- Carries valves and electronics in a valve box, so that they can be fitted and wired on the bench. It is also the box's earthing point.
- Datum: the middle of the box's lower edge; sizes are sideways, then up.
- Four M6 bosses on the box's wall: at −205 and 165, heights 60 and 372 mm.
- Valve bank, about 1.6 kg: M5 at −87 and 132, height 150 mm.
- Circuit board on M3 spacers: centred at (−148, 305), holes 120 by 90 mm apart.
- Splash guard: M5 at −63, heights 260 and 364 mm.
- Three M6 earth connections.
- It goes in through an opening from −238 to 238 and from 22 to 388 mm. A terminal box with its glands fills the space beyond 182 mm, up to 79 mm high.
- Damp air. 50 a year.

Earthing settles the material. Galvanised sheet needs no paint, so every earth stud touches bare metal, and the zinc protects it in damp air.

The panel is 2.66 mm thick and laser-cut flat. Everything on it is screwed from the front, because the back is out of reach once it hangs in the box. Nuts, spacers and studs are therefore pressed in: 6.4 mm holes for the M5 nuts, 4.2 mm for the board's spacers, 6 mm for the studs. These are drilled, since a press fit wants a cleaner hole than the laser leaves.

It spans −220 to 180 mm sideways and 45 to 384 mm in height. That takes in all four bosses, passes the opening with 4 mm left at the top, and stays 2 mm clear of the terminal box's glands.

The earth studs stand at (130, 70), (−170, 150) and (60, 75), outside the valve bank and the board.

The model, in CadQuery:

```python
"""Mounting panel."""

import cadquery as cq

GAUGE_12 = 2.66
CLEAR = {3: 3.4, 4: 4.5, 5: 5.5, 6: 6.6, 8: 9, 10: 11, 12: 13.5}
CLINCH_HOLE = 6.4  # for an M5 self-clinching nut


def grid(us, vs):
    return [(u, v) for u in us for v in vs]


def both(*values):
    return [s * v for v in values for s in (-1, 1)]


BOSSES = grid([-205, 165], [60, 372])
MOUNT_BOX = (-220, 180, 45, 384)
EARTH_STUDS = [(130, 70), (-170, 150), (60, 75)]
VALVE_Z = 150
VALVE_SCREWS = grid([-87, 132], [0])
BOARD_Y = -148
BOARD_Z = 305
BOARD_HOLES = grid(both(60), both(45))
GUARD_SCREWS = grid([-63], [260, 364])


def shifted(points, du, dv):
    return [(u + du, v + dv) for u, v in points]


BOARD_SEATS = shifted(BOARD_HOLES, BOARD_Y, BOARD_Z)
PANEL_NUTS = shifted(VALVE_SCREWS, 0, VALVE_Z) + GUARD_SCREWS

y0, y1, z0, z1 = MOUNT_BOX

result = (
    cq.Workplane("YZ")
    .moveTo((y0 + y1) / 2, (z0 + z1) / 2)
    .rect(y1 - y0, z1 - z0)
    .extrude(GAUGE_12)
    .edges("|X")
    .fillet(5)
    .faces(">X")
    .workplane(origin=(GAUGE_12, 0, 0))
    .pushPoints(BOSSES)
    .hole(CLEAR[6])
    .pushPoints(PANEL_NUTS)
    .hole(CLINCH_HOLE)
    .pushPoints(BOARD_SEATS)
    .hole(4.2)
    .pushPoints(EARTH_STUDS)
    .hole(6)
)
```
